- Turns a scanner's head on its pan bearing, and is the large wheel of the pan drive. Datum: top face, on the pan axis.
- Drive: GT2 belt, 6 wide, centred at z = −4, from a 20-tooth pinion at 7.2:1.
- Bearing 30 × 42 × 7: inner ring's top at z = −7.8; touch it only inside 33 diameter.
- A clamp holds the ring from below: three M3 at radius 11.2, at 90°, 210°, 330°.
- Plugs 13.9 × 4.5 must pass along the axis.
- On top, two uprights: M3 at (±27.5, ±26.5) and (±34.5, ±10); 3 mm dowels, 3 proud, at (±32, ±18.5). A flag: M3 at (±4.5, 38.2).
- Fixed parts: bearing cap to radius 31.2 and z = −6; plate at z = −10; switch from radius 49.6.
- A push on the head gives 5.5 N·m.
- 50 a year, indoors.

The ratio asks for 7.2 × 20 = 144 teeth, 91.7 mm at the pitch line. No small catalogue pulley does that with a hub and screw pattern built in, so wheel, hub and table are one PLA print.

It lies top down. The lower belt flange then grows at 48° from the vertical, only 1.3 mm outward, and needs no support. Flanges of 94 mm guide the belt on a 6.4 mm face.

A recess 64 wide and 4 deep clears the cap by 1 mm in height and 0.8 mm at the side, and leaves a 5 mm web. All top inserts lie outside it, in the full 9 mm.

The hub is skimmed to 30.05 for a light press and faced to 6.95, so a clamp bears on the ring before it seats. Its 15 mm bore passes the plugs, whose diagonal is 14.6. The moment bends the web where it meets the hub, at radius 16.5, by at most 5,500 / (π × 16.5 × 5²/6) = 25 MPa if printed solid, and along its layers. The dowel holes are reamed.

The model, in build123d:

```python
"""Turntable. The 144-tooth GT2 wheel; its top is z = 0."""

import math
from build123d import *

INSERT_D = 4
INSERT_HOLE = 7
LEAD_IN = 0.4
PRESS = 0.05  # interference of a steel part in or on machined PLA
PITCH = 2
BELT_LAND = 0.254
GROOVE_W, GROOVE_DEPTH = 1.4, 0.76
TABLE_TEETH = 144
LEG_H = 53
PLATE_T = 6
PLATE_TOP = LEG_H + PLATE_T
PAN_BORE = 30
PAN_B = 7
PAN_LIP = 1.2
PAN_INNER_LAND = 33
CLAMP_GAP = 0.05
CLAMP_CIRCLE = 11.2
HUB_BORE = 15
PAN_BEARING_Z = LEG_H + PAN_LIP
TABLE_D, TABLE_T, TABLE_GAP, TABLE_FLANGE, TABLE_FACE, TABLE_EDGE = 94, 9, 1, 0.8, 6.4, 0.6
TABLE_RECESS = (64, 4)  # clears the bearing cap
TABLE_TOP = PLATE_TOP + TABLE_GAP + TABLE_T
HUB_D, HUB_L, HUB_SHOULDER = PAN_BORE + PRESS, PAN_B - CLAMP_GAP, PAN_BEARING_Z + PAN_B - TABLE_TOP
FOOT_CIRCLE = 38.2
FOOT_ANGLE = 44
RAMP_SCREW = (34.5, 10)  # x and y of the middle screws in an upright's foot
DOWEL_D, DOWEL_L, DOWEL_PROUD, DOWEL_CIRCLE, DOWEL_ANGLE = 3, 8, 3, 37, 30  # ISO 2338, two under each foot
DOWEL_TIGHT = DOWEL_D - 0.02
DOWEL_RELIEF = 1
FLAG_SCREWS = 9
UP = (Align.CENTER, Align.CENTER, Align.MIN)


def polar(radius, angle):
    return radius * math.cos(math.radians(angle)), radius * math.sin(math.radians(angle))


def pitch_radius(teeth):
    return teeth * PITCH / (2 * math.pi)


def nearest(shapes, point):
    return shapes.sort_by_distance(point)[0]


CLAMP_SCREWS = [polar(CLAMP_CIRCLE, 90 + 120 * k) for k in range(3)]
FOOT_SCREWS = [polar(FOOT_CIRCLE, -FOOT_ANGLE), (RAMP_SCREW[0], -RAMP_SCREW[1]), RAMP_SCREW, polar(FOOT_CIRCLE, FOOT_ANGLE)]
FOOT_DOWELS = [polar(DOWEL_CIRCLE, side * DOWEL_ANGLE) for side in (-1, 1)]
TABLE_DOWELS = [(side * x, y) for side in (-1, 1) for x, y in FOOT_DOWELS]
FLAG_HOLES = [(side * FLAG_SCREWS / 2, FOOT_CIRCLE) for side in (-1, 1)]
TABLE_INSERTS = [(side * x, y) for side in (-1, 1) for x, y in FOOT_SCREWS] + FLAG_HOLES


def outline(corners):
    """A polygon from corners (x, y) or (x, y, radius)."""
    with BuildSketch() as shape:
        with BuildLine():
            Polyline(*[c[:2] for c in corners], close=True)
        make_face()
        for x, y, radius in (c for c in corners if len(c) == 3):
            fillet(nearest(shape.vertices(), (x, y, 0)), radius)
    face = shape.sketch.face()
    return face if face.normal_at().Z > 0 else -face


def toothed(teeth, start=0):
    """The section of a GT2 pulley, with a round groove at the angle start."""
    tip, step = pitch_radius(teeth) - BELT_LAND, 360 / teeth
    mouth = math.degrees(GROOVE_W / 2 / tip)
    arcs = []
    for a in (start + k * step for k in range(teeth)):
        arcs.append(Edge.make_three_point_arc(polar(tip, a - mouth), polar(tip - GROOVE_DEPTH, a), polar(tip, a + mouth)))
        arcs.append(Edge.make_three_point_arc(polar(tip, a + mouth), polar(tip, a + step / 2), polar(tip, a + step - mouth)))
    return Face(Wire(arcs))


tip, rim = pitch_radius(TABLE_TEETH) - BELT_LAND, TABLE_D / 2
low = -TABLE_FLANGE - TABLE_FACE
hub, shoulder, end = HUB_D / 2, HUB_SHOULDER, HUB_SHOULDER - HUB_L
roof = TABLE_RECESS[1] - TABLE_T
with BuildPart() as table:
    with BuildSketch(Plane.XZ):  # flanges and core
        add(outline([(0, 0), (rim, 0), (rim, -TABLE_FLANGE), (tip - 2, -TABLE_FLANGE), (tip - 2, low), (tip + 0.1, low), (rim, TABLE_EDGE - TABLE_T), (rim, -TABLE_T),
                     (TABLE_RECESS[0] / 2, -TABLE_T), (TABLE_RECESS[0] / 2, roof), (PAN_INNER_LAND / 2, roof), (PAN_INNER_LAND / 2, shoulder),
                     (hub, shoulder), (hub, end + LEAD_IN), (hub - LEAD_IN, end), (0, end)]))
    revolve(axis=Axis.Z)
    CounterSinkHole(HUB_BORE / 2, HUB_BORE / 2 + 1, counter_sink_angle=80)
    with Locations(*[(x, y, end) for x, y in CLAMP_SCREWS]):
        Cylinder(INSERT_D / 2, INSERT_HOLE, align=UP, mode=Mode.SUBTRACT)
    with Locations(*TABLE_INSERTS):
        Hole(INSERT_D / 2, INSERT_HOLE - 1)
    with Locations(*TABLE_DOWELS):
        CounterSinkHole(DOWEL_TIGHT / 2, DOWEL_TIGHT / 2 + LEAD_IN, DOWEL_L - DOWEL_PROUD + DOWEL_RELIEF, 90)
    teeth = Face(toothed(TABLE_TEETH).outer_wire(), [Wire.make_circle(tip - 3)])
    extrude(Pos(0, 0, low) * teeth, amount=TABLE_FACE, dir=(0, 0, 1))

result = table.part
```
